A motor's plug lies sunk in a window of a drone's arm, too deep for fingers. It needs a hood that closes the window over the connection and serves as the grip. Twelve thousand are used a year.

The datum is the plug's upper rear edge, where the wires leave; forward is toward the socket.
- The plug is 11.5 mm wide, 12 mm long and 5.2 mm high. The hood is bonded to it.
- The socket begins at the plug's front end, level with its top and just as wide. It stays behind when the plug is pulled.
- The window is 16.5 mm wide. It reaches 16 mm forward and 12 mm back. The arm's surface is 2.2 mm above the datum.
- Behind the plug its leads rise through the window on to the arm. They wear a soft fabric sleeve, which begins 4.5 mm behind the datum.
- To unplug, the hood is drawn back 6.5 mm and lifted out, with up to 30 N by hand.
- It is used outdoors, in sun and rain.

Sun and rain point to ASA, and the quantity to injection moulding.

The hood is 15.5 mm square, which leaves 0.5 mm at each side of the window and the same at its front. Drawn back 6.5 mm it is still inside the window, and the soft sleeve behind it gives way by the 2 mm needed, so it lifts straight out. It rises 3.7 mm above the plug, 1.5 mm proud of the arm, for a fingertip to push against.

Skirts 1.2 mm deep reach down both sides of the plug with 0.1 mm for adhesive. With the rear edge and a cross rib that rest on the plug's top, they give about 50 mm² of bond, or 0.6 MPa at 30 N.

The front 3.5 mm overhangs the socket and is relieved by 0.4 mm, so it slides clear. Between rib and edges the hood is hollow under a 1.2 mm roof, which avoids a thick lump that would sink. The outer walls lean 3° for the mould.

The model, in build123d:

```python
"""Lead cover. A hood on a motor's plug, which shuts the window over the socket and is the grip by which the plug is worked. Its origin lies on the plug's upper rear edge."""

from build123d import *

GLUE = 0.1
PLAY = 0.4  # between the hood and the top of the socket
DRAFT = 1
SHUT_OFF = 3
PHASE_PLUG = (11.5, 12, 5.2)
COVER, COVER_H, COVER_WALL, COVER_SKIRT, COVER_RIB = 15.5, 3.7, 1.2, 1.2, (9, 10)


def rounded(corners):
    """A face through corners (x, y) or (x, y, radius)."""
    face = Face(Wire.make_polygon([(c[0], c[1], 0) for c in corners]))
    face = face if face.normal_at().Z > 0 else -face
    for x, y, radius in (c for c in corners if len(c) > 2):
        face = face.fillet_2d(radius, [face.vertices().sort_by_distance((x, y, 0))[0]])
    return face


def drafted(plan, start, end, angle=DRAFT):
    """The plan extruded from the height start to end. It narrows on the way by that angle, or widens if this is negative."""
    way = Plane((0, 0, start), z_dir=(0, 0, end - start))
    prism = Solid.extrude(plan.face().moved(Location((0, 0, start))), (0, 0, end - start))
    return prism.draft([f for f in prism.faces() if abs(f.normal_at().Z) < 0.5], way, angle)


def oblong(x0, x1, y0, y1, radius=0.0):
    return rounded([(x, y, radius)[:3 if radius else 2] for x, y in ((x0, y0), (x1, y0), (x1, y1), (x0, y1))])


def lead_cover_form():
    return drafted(oblong(-COVER, 0, -COVER / 2, COVER / 2, 0.6), -COVER_SKIRT, COVER_H, SHUT_OFF)


(plug_w, plug_l, _), room = PHASE_PLUG, COVER - 2 * COVER_WALL
with BuildPart() as cover:
    add(lead_cover_form())
    Box(COVER, plug_w + 2 * GLUE, COVER_SKIRT, align=(Align.MAX, Align.CENTER, Align.MAX), mode=Mode.SUBTRACT)
    with Locations((-plug_l, 0, PLAY)):  # it clears the socket
        Box(COVER - plug_l, room, COVER_SKIRT + PLAY, align=(Align.MAX, Align.CENTER, Align.MAX), mode=Mode.SUBTRACT)
    for start, end in ((COVER_WALL - COVER, -COVER_RIB[1]), (-COVER_RIB[0], -COVER_WALL)):  # hollow on both sides of a rib that lies on the plug
        add(drafted(oblong(start, end, -plug_w / 2, plug_w / 2, 0.8), 0, COVER_H - COVER_WALL), mode=Mode.SUBTRACT)
    fillet([edge for face in cover.faces().filter_by(Axis.Z).group_by(Axis.Z)[-2] for edge in face.edges()], COVER_WALL / 2)

result = cover.part
```
